- Two per robot vacuum cleaner, 100,000 a year: one under the fan, one on top of it.
- Each holds the 120 g fan in its chamber without hard contact and damps its 18,000 rpm hum; the upper one also seals against 2,500 Pa.
- The fan's upper and lower faces are flat out to a radius of at least 33 mm from its axis.
- Below: a round rim, 58.6 to 62.2 mm across, 3 mm under the fan.
- Above: a flat face, 68 mm across, 3 mm over the fan. The fan's 34 mm inlet neck passes through it.
- The fan's driver board, 37 mm square with 2 mm corner radii, hangs beneath the fan and must pass through the lower piece during assembly.
- Clean, filtered air, up to 50 °C.

Both gaps are 3 mm, so one ring can serve above and below, with one cutting die and no mix-ups on the line. Closed-cell foam does all three jobs: it holds, damps and seals, where open cells would let the air through. It is cut from 4.5 mm sheet, and the two rings together are squeezed by 3 mm, a third of their height. That keeps the fan pressed from both sides while the foam stays soft enough to damp its hum.

The inside is 54 mm across. The driver board measures 50.7 mm over its rounded corners, so it passes with about 1.7 mm a side, and the inlet neck is well clear. The outside is 66 mm, within the flat of the fan and of the face above.

The band is therefore 6 mm wide. It overlaps the narrow rim below by about 2 mm on each side, so a ring laid slightly off centre still covers it.

The two rings do not share the squeeze evenly: the rim bears on only about 340 mm² of foam, the face above on 1,130 mm². Reckoned as plain springs, the lower ring gives about 2.3 mm and the upper one 0.7 mm, or 15%, so the fan settles about 0.8 mm below its drawn place. That is too near for its outlet, which reaches into the dust box's exhaust opening and is drawn 1 mm above the sill: only 0.2 mm is left, and a slightly thicker sheet, or the set that the lower ring takes at half its height, can use that up. The sill must be cut 1 mm lower, or the fan may come to rest on hard plastic. The upper ring still seals: at 2,500 Pa the suction over its 54 mm bore lifts the 120 g fan against it with 5.7 N, well over the fan's weight of 1.2 N.

The model, in build123d:

```python
"""Fan gasket."""

from build123d import *

ADD = Mode.ADD
ORIGIN = [(0, 0)]


def outline(corners):
    """A closed sketch; a corner (x, y, r) is rounded."""
    with BuildSketch() as sketch:
        Polygon(*[c[:2] for c in corners], align=None)
        for x, y, radius in (c for c in corners if len(c) == 3 and c[2]):
            fillet(sketch.vertices().sort_by_distance((x, y, 0))[0], radius)
    return sketch.sketch


def rect(x0, x1, y0, y1, radius=0):
    return outline([(x0, y0, radius), (x1, y0, radius), (x1, y1, radius), (x0, y1, radius)])


def turned(profile, places=ORIGIN, mode=ADD, plane=Plane.XY):
    """Revolves a profile (r, z), given by its corners or as a sketch, about an upright axis at each place."""
    with BuildPart() as feature:
        revolve(Plane.XZ * (outline(profile) if isinstance(profile, list) else profile), Axis.Z)
    add([plane.location * Pos(*place) * feature.part for place in places], mode=mode)


def ring(bore, outside, width):
    with BuildPart() as part:
        turned(rect(bore / 2, outside / 2, 0, width))
    return part.part


FAN_MOUNT = (54.0, 66.0, 4.5)

result = ring(*FAN_MOUNT)
```
